On top of a robot's forearm is a window through which a fitter reaches motor plugs and cable ties. It is opened only for service and must otherwise keep out water.

- Window: 98 × 56 mm, corner radius 8 mm, in a flat raised seat of 126 × 72 mm.
- Round the window runs a step 6 mm wide and 1.4 mm deep, which holds a 2 mm foam gasket.
- M4 threads in the seat at ±57 mm along and ±30 mm across, from the window's middle.
- The closure must press the gasket flush with the seat all the way round.
- It is hosed with mild cleaning agents each shift; IP67.
- 400 a year, at low cost.

The seat is flat and the step already sets the gasket's squeeze, so a flat plate is enough. A casting would add a pattern and milling for nothing.

The plate is cut by laser from 3 mm mild steel to the seat's own 126 × 72 mm, with 6 mm corners and four 4.5 mm holes. It needs no bending or machining. Between screws it spans 114 mm against the springy gasket. At 1.5 mm it would be eight times as flexible and could lift there.

Paint protects the steel from the cleaners. A chip will rust, which stainless steel would avoid at a higher price; the lid is cheap to replace. It lies metal to metal on the seat beyond the gasket, so tightening the screws harder doesn't squeeze the foam further.

The part in CadQuery (millimetres):

```python
"""Forearm lid."""

import cadquery as cq

LID = 3
CLEAR = {3: 3.4, 4: 4.5, 5: 5.5, 6: 6.6, 8: 9}
TOP_LID = (126, 72)

result = (
    cq.Workplane("XY")
    .box(*TOP_LID, LID, centered=(True, True, False))
    .edges("|Z")
    .fillet(6)
    .faces(">Z")
    .workplane(origin=(0, 0, LID))
    .rarray(TOP_LID[0] - 12, TOP_LID[1] - 12, 2, 2)
    .hole(CLEAR[4])
)
```
